Each side of a standing simulator's cage needs a rest for the rider's forearm that also houses a joystick, 60 a year for indoor use. Measured from its front end, in mm, the stick's axis is 52 back on the centre line; its 72 mm square flange lies on top with four M4 screws at 28 either way, and its body, 40 across, hangs 40 below with a lead that leaves to the rear. A plate 8 thick, 75 back, holds it from one side and must take 490 N of leaning rider; a forearm needs about 100 of width, there should be some room for a pad behind the flange, and nothing may reach more than 150 back, where the rider's hips are.

A box that holds a stick, carries an arm and welds to a plate is already sold by the metre: rectangular steel tube. I saw 130 mm of 100 x 60 x 4 in S235. That gives the forearm its width, leaves 42 mm behind the flange for a pad and stops 20 mm short of the hips' limit.

The 60 mm height leaves 16 mm between the stick's body and the lower wall, so the lead can turn and run out of the open rear end. The 4 mm wall takes the M4 threads directly, one diameter deep, without nuts that nobody could reach.

The load acts 50 mm in from the side plate: 490 x 0.05 = 25 N m, which the tall side wall passes on over some 50 mm of weld. A 42 mm hole in the top lets the body in with 1 mm all round.

The part in CadQuery (millimetres):

```python
"""Armrest."""

import cadquery as cq

ARMREST = (100, 130, 60, 4)
STICK_Y = 52
STICK_SCREW = 28
STICK_HOLE = 42


def box_tube(w, h, wall, length):
    """Box tube along x, w wide along y."""
    outer = cq.Workplane("YZ").rect(w, h).extrude(length).edges("|X").fillet(2 * wall)
    inner = cq.Workplane("YZ").rect(w - 2 * wall, h - 2 * wall).extrude(length).edges("|X").fillet(wall)
    return outer.cut(inner)


w, length, h, wall = ARMREST

result = (
    box_tube(w, h, wall, length)
    .copyWorkplane(cq.Workplane("XY", origin=(STICK_Y, 0, h / 2)))
    .circle(STICK_HOLE / 2)
    .cutBlind(-(wall + 2))
    .copyWorkplane(cq.Workplane("XY", origin=(STICK_Y, 0, h / 2)))
    .rarray(2 * STICK_SCREW, 2 * STICK_SCREW, 2, 2)
    .circle(4 / 2)
    .cutBlind(-(wall + 2))
)
```
